Under the floor of a robotic mower's glass-filled polypropylene tub, a rubber bellows has to be held tight all the way round, in spray and clippings. Its flange is 112 mm across and 1.5 mm thick, with a bead on the upper face, 1 mm high and 2 mm wide at 54.5 mm radius, that seals when squeezed by 0.6 mm; its folds reach out to 49 mm radius and must move freely. The floor has six 2.3 mm pilots, 8 mm deep, at 60 mm radius and at 10, 60, 120, 180, 240 and 300°, and the cutter's guard rises to 17 mm below it. Yearly need: 30,000.

The squeeze must not depend on how hard someone turns the screws. So the ring's outer part lands on the tub, and a pocket 1.9 mm deep holds the flange: 1.5 mm of rubber and 0.4 mm for a bead that stands 1 mm high, which leaves 0.6 mm of squeeze.

The screws stand up to 70° apart, and under the pocket only 1.6 mm of the 3.5 mm plate is left. That would bow between screws and let the bead go slack. A rib 5 mm deep runs round directly behind the bead and stiffens it. The whole ring is 8.5 mm deep and stays clear of the guard.

The bore, 101 mm, leaves 1.5 mm round the folds. PP-GF30 is stiff and grows with heat as the tub does. The ring is moulded in one open-and-shut tool.

The model, in FreeCAD:

```python
"""Bellows clamp ring. Origin on the ground under the cutter's spindle, z up; the underside of the tub's floor is at z = 105."""

import math
import FreeCAD as App
import Part
from FreeCAD import Vector

SMALL_CLEAR = 3.2
FLOOR_Z = 105
CLAMP_SCREW_R = 60


def polar(r, angle):
    return r * math.cos(math.radians(angle)), r * math.sin(math.radians(angle))


def turned(profile):
    """A profile of (radius, z) revolved about an upright axis."""
    points = [Vector(r, 0, z) for r, z in profile]
    face = Part.Face(Part.makePolygon(points + points[:1]))
    return face.revolve(Vector(0, 0, 0), Vector(0, 0, 1), 360)


def circle_of(r, angles):
    return [polar(r, a) for a in angles]


CLAMP_SCREWS = circle_of(CLAMP_SCREW_R, (60, 120, 180, 240, 300, 10))
BELLOWS_T, BELLOWS_R, BELLOWS_FLANGE_R = 1.5, (39, 49), 56
SEAL_BEAD_R = 54.5
SEAL_BEAD_H = 1
SEAL_BEAD_SQUEEZE = 0.6
BELLOWS_FLANGE_Z = FLOOR_Z + SEAL_BEAD_SQUEEZE - SEAL_BEAD_H
CLAMP_T, CLAMP_SEAT_Z, CLAMP_RIB_H = 3.5, BELLOWS_FLANGE_Z - BELLOWS_T, 5  # the rib backs the bead between the screws

r, seat, under = BELLOWS_R[1] + 1.5, CLAMP_SEAT_Z, FLOOR_Z - CLAMP_T
backing = [(SEAL_BEAD_R + out, z) for out, z in ((1.8, under), (1.6, under - CLAMP_RIB_H), (-1.2, under - CLAMP_RIB_H), (-1.4, under))]
ring = turned([
    (r, seat),
    (BELLOWS_FLANGE_R + 0.8, seat),
    (BELLOWS_FLANGE_R + 0.9, FLOOR_Z),
    (CLAMP_SCREW_R + 5, FLOOR_Z),
    (CLAMP_SCREW_R + 4.8, under),
    *backing,
    (r + 0.2, under),
])
holes = [Part.makeCylinder(SMALL_CLEAR / 2, CLAMP_T, Vector(x, y, under)) for x, y in CLAMP_SCREWS]
ring = ring.cut(holes)

result = ring
Part.show(result)
```
